The lift cylinder of a 500 kg scissor carrier needs something to stand on inside the hull. Please design that cross-member.

Take the hull floor's upper face as z = 0 and measure along the machine from the cylinder's lower pin, whose axis runs across at z = 27. The floor is 2.5 mm steel sheet. The hull sides are 4 mm steel plate, with inner faces 256 mm each side of the centreline. Two lugs for the pin join your member, their middles 21 mm each side of the centreline. Keep 25 mm clear around the pin axis. Electrics begin 95 mm behind it. Cables cross overhead, so stay under 75 mm high, with a flat top for two cable guides.

The cylinder pushes down and rearward at 53° to 58° to the floor, with up to 23.5 kN when the relief valve opens. We build 200 machines a year, and the hull is painted as a whole.

The thrust lands near mid-span, so this is a bending problem first. Its vertical part is at most 23.5 × 0.85 = 20 kN, shared by two lugs that stand 235 mm from the hull sides: 10 × 235 = 2.35 kN m.

A 60 × 60 × 4 mm box tube in S235 has a section modulus of about 14,900 mm³, which gives 158 MPa against a yield of 235. A 50 × 50 × 4 mm tube would reach about 238 MPa and yield. The horizontal part of the thrust goes into the floor sheet, to which the tube is welded along its length. The closed section also resists the twist from a pin that lies ahead of it.

The tube is sawn square at 512 mm to fit between the hull sides and welded to both. Its front face stands 30 mm behind the pin and its rear face 90 mm, inside the room given. No hole or machining is needed, and the flat top takes the cable guides.

The model, in OpenSCAD:

```openscad
// Foot beam, drawn along X about its own middle.
//
// In the hull it lies across the machine, its middle 60 mm behind the pin's axis and 30 mm above the floor.

$fn = 96;

PLATE = 4;
HULL_HALF_W = 260;
FOOT_BEAM = 60;
FOOT_BEAM_WALL = 4;
MOUNT_Y = HULL_HALF_W - PLATE;  // from the centreline to a hull side's inner face

w = FOOT_BEAM;
h = FOOT_BEAM;
wall = FOOT_BEAM_WALL;
length = 2 * MOUNT_Y;

module rounded_rectangle(w, h, r) {
    offset(r = r)
        square([w - 2 * r, h - 2 * r], center = true);
}

module section() {
    difference() {
        rounded_rectangle(w, h, 1.5 * wall);
        rounded_rectangle(w - 2 * wall, h - 2 * wall, 0.5 * wall);
    }
}

rotate([90, 0, 90])
    linear_extrude(height = length, center = true)
        section();
```
